A 1.9 kg battery lies on a plywood tray in a drone's nose, with a wall ahead of it. When the aircraft is thrown, the pack pushes rearward at about 4 g, or 75 N. Your part holds it there. It also sets the balance: the pack's rear face must be able to stand 34, 24 or 14 mm ahead of a fixed nut in the tray.

Measure from that nut's axis and the tray's top. The nut is M4, and its barrel, 5.5 mm in diameter, stands 1 mm above the tray. A thumb screw goes in from above and bears on a collar 8 mm in diameter; its 16 mm head begins 6 mm above whatever it clamps. The pack's underside is 1.5 mm above the tray, with its lower edges rounded to 4 mm. Another part stands 42 mm behind the nut.

The user shifts it by hand in the field, without tools. One per aircraft, 1,000 a year.

An angle does this: a foot under the thumb screw and an upright behind the pack. It is laser-cut from 2 mm aluminium 5052-H32, which bends without cracking, and needs one bend.

The upright is 36 mm wide and 18 mm high, so it meets the pack's flat face well above the rounded edge. With all 75 N at its top edge, the bend sees 75 × 16 / (36 × 2² / 6) = 50 MPa, about a quarter of the yield strength.

Three 5.8 mm holes in the foot, 14, 24 and 34 mm from the upright's face, give the three places. They drop over the 5.5 mm barrel, which takes the push with a bearing pressure of 75 / (5.5 × 1) = 14 MPa. The thumb screw only has to keep the foot down.

The foot is 42 mm long. In the rearmost place it ends 28 mm behind the nut, clear of the part at 42 mm, and the screw's head keeps 4 mm from the upright.

The two corners of the foot and the two of the upright are rounded to 3 mm, and all edges are deburred. Square corners and raw edges can cut a finger or the pack's wrap. The laser cuts the rounding with the outline.

The part in FreeCAD (millimetres):

```python
"""Battery stop. Stands behind the pack; one of its holes drops over the barrel of the tray's tee nut, which takes the throw in shear.

y = 0 is the upright's front face, which the pack touches, and z = 0 the tray's top; the nut's axis lies at y = -34, -24 or -14.
"""

import math

import FreeCAD as App
import Part
from FreeCAD import Vector

STOP, STOP_HOLES, STOP_HOLE = (36, 42, 18), (34, 24, 14), 5.8  # width, foot, height; each hole moves the aircraft's balance 3.7 aft
BRACKET_T, STOP_CORNER = 2, 3


def bore(shape, places, d, amount):
    return shape.cut([Part.makeCylinder(d / 2, amount, Vector(x, y, 0)) for x, y in places])


def angle_bracket(width, foot, height):
    t = BRACKET_T
    c = math.sqrt(0.5)

    def point(y, z):
        return Vector(-width / 2, y, z)

    def bend(start, r, end):
        # both bends are centred on y = -2t, z = 2t
        return Part.Arc(start, point(-2 * t + r * c, 2 * t - r * c), end).toShape()

    section = Part.Wire([
        Part.makeLine(point(-foot, 0), point(-2 * t, 0)),
        bend(point(-2 * t, 0), 2 * t, point(0, 2 * t)),
        Part.makeLine(point(0, 2 * t), point(0, height)),
        Part.makeLine(point(0, height), point(-t, height)),
        Part.makeLine(point(-t, height), point(-t, 2 * t)),
        bend(point(-t, 2 * t), t, point(-2 * t, t)),
        Part.makeLine(point(-2 * t, t), point(-foot, t)),
        Part.makeLine(point(-foot, t), point(-foot, 0)),
    ])
    return Part.Face(section).extrude(Vector(width, 0, 0))


width, foot, height = STOP
stop = angle_bracket(width, foot, height)
# round the foot's and the upright's corners, to spare fingers and the pack's wrap; all edges are deburred
corners = [
    e for e in stop.Edges
    if abs(e.CenterOfMass.x) > width / 2 - 0.01
    and (e.CenterOfMass.y < -foot + 0.01 or e.CenterOfMass.z > height - 0.01)
]
stop = stop.makeFillet(STOP_CORNER, corners)
stop = bore(stop, [(0, -y) for y in STOP_HOLES], STOP_HOLE, BRACKET_T)

result = stop
Part.show(result)
```
